- Front wall of a three-channel pump cabinet, exposed to drips; 100 a year. x from the middle, y back from its face, z from the cabinet's underside.
- Sleeve: 247 wide inside, roof z 115.5, M3 screws at x ±111, y 5. Floor: z 2.5, M4 screws at x ±114.5, y 12 and x ±55, y 9.5; a 3 mm foam cord seals it. The tilt leg's 4 mm peg stands in a hole of the floor at x 0, y 8, and ends at z 2.4.
- Large head at x −87, z 50: 24 spigot, four M3 on radius 27 (top, bottom, sides). Its motor (0.65 kg, 0.8 N m) hangs on a plate at y 17: 38.4 centre hole, M4 on 48 × 82 about z 57.5.
- Small heads at x 25.5 and 83.5, z 69: 26 spigots, M3 on 31 square. Motor plate 114 × 62 × 2 about x 54.5, z 72, back at y 4.
- M6 toggles at x −25.5, 5 mm LEDs at x −12.8; z 49, 70.5, 92.
- At z 20: USB 17 × 11.5 (x −3) and RJ45 16.5 × 14 (x 35), each with M3 screws at (−13, 5) and (13, −5) from its middle; M16 bushes, 15 across their two flats (x 67.5, 101.5).

So many bosses, seats and openings at 100 a year point to printing. I use ASA filament, face down, so that the bed gives the show face and everything behind grows upwards.

The wall is 4 mm thick with a rim 12 deep and two ribs. At 246.4 wide it clears the sleeve by 0.3 a side. The rim's top stays 0.6 under the roof, and only two pads at the M3 screws touch it.

The large motor's plate rests on four 10 mm posts that end at y 17. Webs tie them to a 38.1 mm spigot, which centres the plate. A 2 mm recess takes the small motors' plate and leaves a 2 mm solid skin. The head openings have 0.3 mm of play.

Screws that hold sleeve, floor and the large motor's plate go into brass inserts, since threads in ASA would wear. Flats in the M16 openings stop the bushes from turning. A groove 2 deep squeezes the foam cord by a third.

The part in build123d (millimetres):

```python
"""Front panel."""

from math import cos, radians, sin
from build123d import *

SIDES = (-1, 1)
M3_CLEAR = 3.4
M3_COARSE = 3.6
INSERT_M3, INSERT_M4 = (4, 5), (5, 6)  # diameter and length of the heat-set inserts
HEIGHT = 117
SLEEVE_T = 1.5
SCREW_X = 111
TOP_FRONT_Y = 5
FOOT_X = 114.5
FOOT_Y = (12, 231)
SHEET_T = 1
FLOOR_Z, ROOF_Z = SLEEVE_T + SHEET_T, HEIGHT - SLEEVE_T
ROOF_GAP = 0.6
PANEL_TOP = ROOF_Z - ROOF_GAP
FLOOR_SCREW_X, FLOOR_SCREW_Y = 55, (9.5, 231)
PEG_RELIEF = (6, 0.5)  # width and depth, in the front panel's sill
PANEL_W, PANEL_T, PANEL_R = 246.4, 4, 2
RIM_T, RIM_DEPTH, RIB_X, RIB_Z = 2.4, 12, -46, 37
SILL_T = 4
SEAL_L = 240
SEAL_GROOVE = (1.2, 3.4, 2)
HEAD_1, SMALL_HEADS = (-87, 50), ((25.5, 69), (83.5, 69))
TOGGLE_X, LED_X, TOGGLE_Z = -25.5, -12.8, (92, 70.5, 49)
TOGGLE_BUSH = 6
LED_D = 5
LED_SEAT = 5.2
PORT_Z, USB_X, LAN_X, BUTTON_X, SOCKET_X = 20, -3, 35, 67.5, 101.5
USB_SHELL, LAN_SHELL, PORT_SCREWS = (17, 11.5, 1.5), (16.5, 14, 5), ((-13, 5), (13, -5))
ROUND_BUSH = 16
BUSH_FLATS = 15
SPANNER_D = 27
N23_PILOT = 38.1
N17_HOLES = 31
N23_Y = 20
LARGE_PLATE, LARGE_PLATE_Z, LARGE_PLATE_POSTS = (66, 92, 3), 7.5, (48, 82)
SMALL_PLATE, SMALL_PLATE_AT = (114, 62, 2), (54.5, 72)
SMALL_SPIGOT = 26
POST_Y = N23_Y - LARGE_PLATE[2]
PLATE_SCREW_R = 27
SPIGOT = 24
PILOT_PLAY = 0.3  # of each spigot between motor and head
BOARD_R = 3


def corners(w, h, at=(0, 0)):
    return [(at[0] + i * w / 2, at[1] + j * h / 2) for j in SIDES for i in SIDES]


def ring_of(radius, count, first=0):
    return [(radius * sin(radians(first + k * 360 / count)), radius * cos(radians(first + k * 360 / count))) for k in range(count)]


def both(span, side):
    return tuple(side * v for v in span)


def slab(x, y, z, mode=Mode.ADD):
    """A block between two values on each axis."""
    with Locations((sum(x) / 2, sum(y) / 2, sum(z) / 2)):
        Box(*(abs(b - a) for a, b in (x, y, z)), mode=mode)


def pocket(x, y, z):
    slab(x, y, z, Mode.SUBTRACT)


def boss(d, x, y, z, mode=Mode.ADD):
    """A cylinder along the one axis that is given two values."""
    axis = [isinstance(v, tuple) for v in (x, y, z)].index(True)
    span = (x, y, z)[axis]
    with Locations(tuple(sum(v) / 2 if v is span else v for v in (x, y, z))):
        Cylinder(d / 2, abs(span[1] - span[0]), rotation=((0, 90, 0), (90, 0, 0), (0, 0, 0))[axis], mode=mode)


def bore(d, x, y, z):
    boss(d, x, y, z, Mode.SUBTRACT)


def forward(sketch, start, end, mode=Mode.ADD):
    """Extrudes a front view between two distances ahead of y = 0."""
    extrude(Plane.XZ.offset(start) * sketch, end - start, dir=(0, -1, 0), mode=mode)


def across(sketch, span, mode=Mode.ADD):
    """Extrudes a side view (y, z) between two values of x."""
    extrude(Plane.YZ.offset(min(span)) * sketch, abs(span[1] - span[0]), dir=(1, 0, 0), mode=mode)


def polygon(*points):
    with BuildSketch() as sketch:
        with BuildLine():
            Polyline(*points, close=True)
        make_face()
    return sketch.sketch


def strap(a, b, width):
    """A bar with round ends about two points."""
    with BuildSketch() as sketch:
        middle = (Vector(a) + Vector(b)) / 2
        SlotCenterPoint(middle, b, width)
    return sketch.sketch


FEET = [(s * FOOT_X, y) for y in FOOT_Y for s in SIDES]
FLOOR_SCREWS = [(s * FLOOR_SCREW_X, y) for y in FLOOR_SCREW_Y for s in SIDES]
MOTOR_POSTS = corners(*LARGE_PLATE_POSTS, (HEAD_1[0], HEAD_1[1] + LARGE_PLATE_Z))

middle, height = (FLOOR_Z + PANEL_TOP) / 2, PANEL_TOP - FLOOR_Z
through = (0, N23_Y)
with BuildPart() as panel:
    with BuildSketch(mode=Mode.PRIVATE) as face:
        with Locations((0, middle)):
            RectangleRounded(PANEL_W, height, PANEL_R)
    forward(face.sketch, -RIM_DEPTH, 0)
    chamfer(panel.faces().sort_by(Axis.Y)[-1].edges(), 0.8)  # leads the sleeve on
    chamfer(panel.faces().sort_by(Axis.Y)[0].edges(), 0.4)
    pocket(both(SIDES, PANEL_W / 2 - RIM_T), (PANEL_T, RIM_DEPTH), (FLOOR_Z + SILL_T, PANEL_TOP - RIM_T))
    slab((RIB_X - RIM_T / 2, RIB_X + RIM_T / 2), (PANEL_T, RIM_DEPTH - 1), (FLOOR_Z + RIM_T, PANEL_TOP - RIM_T))
    slab((RIB_X, PANEL_W / 2 - RIM_T), (PANEL_T, RIM_DEPTH - 1), (RIB_Z, RIB_Z + RIM_T))
    # Bosses for the inserts that the sleeve and the floor screw into
    for s in SIDES:
        slab((s * SCREW_X - 5, s * SCREW_X + 5), (PANEL_T, RIM_DEPTH - 1), (PANEL_TOP - 10, PANEL_TOP))
        across(polygon((0.5, PANEL_TOP), (1.5, ROOF_Z), (RIM_DEPTH - 3.5, ROOF_Z), (RIM_DEPTH - 1, PANEL_TOP)), (s * SCREW_X - 5, s * SCREW_X + 5))
        bore(INSERT_M3[0], s * SCREW_X, TOP_FRONT_Y, (ROOF_Z - 8, ROOF_Z))
    for x, y in FEET[:2] + FLOOR_SCREWS[:2]:
        slab((x - 5.5, x + 5.5), (PANEL_T, y + 5.5), (FLOOR_Z, FLOOR_Z + 7.3))
        bore(INSERT_M4[0], x, y, (FLOOR_Z, FLOOR_Z + 7.3))
    near, far, deep = SEAL_GROOVE  # the rear flank slopes, and so prints without support
    across(polygon((near, FLOOR_Z), (near, FLOOR_Z + deep), (far, FLOOR_Z + deep), (far + deep, FLOOR_Z)), both(SIDES, SEAL_L / 2), Mode.SUBTRACT)
    pocket(both(SIDES, PEG_RELIEF[0] / 2), (far, RIM_DEPTH), (FLOOR_Z, FLOOR_Z + PEG_RELIEF[1]))  # clears the leg's peg, behind the seal
    # Posts and spigot for the large motor's plate
    x, z = HEAD_1
    boss(N23_PILOT, x, (PANEL_T, POST_Y + 1.2), z)
    chamfer(panel.faces().sort_by(Axis.Y)[-1].edges(), 0.4)
    for px, pz in MOTOR_POSTS:
        forward(strap((px, pz), HEAD_1, 5), 1 - RIM_DEPTH, -PANEL_T)
        boss(10, px, (PANEL_T, POST_Y), pz)
        bore(INSERT_M4[0], px, (POST_Y - 9, POST_Y), pz)
    bore(N23_PILOT - 6, x, (PANEL_T, N23_Y), z)
    bore(SPIGOT + PILOT_PLAY, x, through, z)
    for px, pz in ring_of(PLATE_SCREW_R, 4):
        bore(M3_COARSE, x + px, through, z + pz)  # the large head's own spigot centres it; these screws only clamp it
    # The small motors' plate lies on a solid skin
    with BuildSketch(Plane.XZ.offset(-PANEL_T)):
        with Locations(SMALL_PLATE_AT):
            RectangleRounded(SMALL_PLATE[0] + 0.6, SMALL_PLATE[1] + 0.6, BOARD_R)
    extrude(amount=SMALL_PLATE[2], mode=Mode.SUBTRACT)
    for x, z in SMALL_HEADS:
        bore(SMALL_SPIGOT + PILOT_PLAY, x, through, z)
        for px, pz in corners(N17_HOLES, N17_HOLES, (x, z)):
            bore(M3_CLEAR, px, through, pz)
    for z in TOGGLE_Z:
        bore(TOGGLE_BUSH + 0.3, TOGGLE_X, through, z)
        boss(LED_D + 4, LED_X, (PANEL_T, LED_SEAT), z)
        bore(LED_D + 0.2, LED_X, through, z)
    for x, (w, h, _) in ((USB_X, USB_SHELL), (LAN_X, LAN_SHELL)):
        with BuildSketch(Plane.XZ):
            with Locations((x, PORT_Z)):
                RectangleRounded(w + 0.5, h + 0.5, 1)
        extrude(amount=-PANEL_T, mode=Mode.SUBTRACT)
        for px, pz in PORT_SCREWS:
            bore(M3_CLEAR, x + px, through, PORT_Z + pz)
    for x in (BUTTON_X, SOCKET_X):
        with BuildSketch(Plane.XZ):  # the flats keep the bush from turning
            with Locations((x, PORT_Z)):
                Circle(ROUND_BUSH / 2 + 0.15)
                Rectangle(BUSH_FLATS + 0.3, 2 * ROUND_BUSH, mode=Mode.INTERSECT)
        extrude(amount=-PANEL_T, mode=Mode.SUBTRACT)
        bore(SPANNER_D, x, (PANEL_T, N23_Y), PORT_Z)

result = panel.part
```
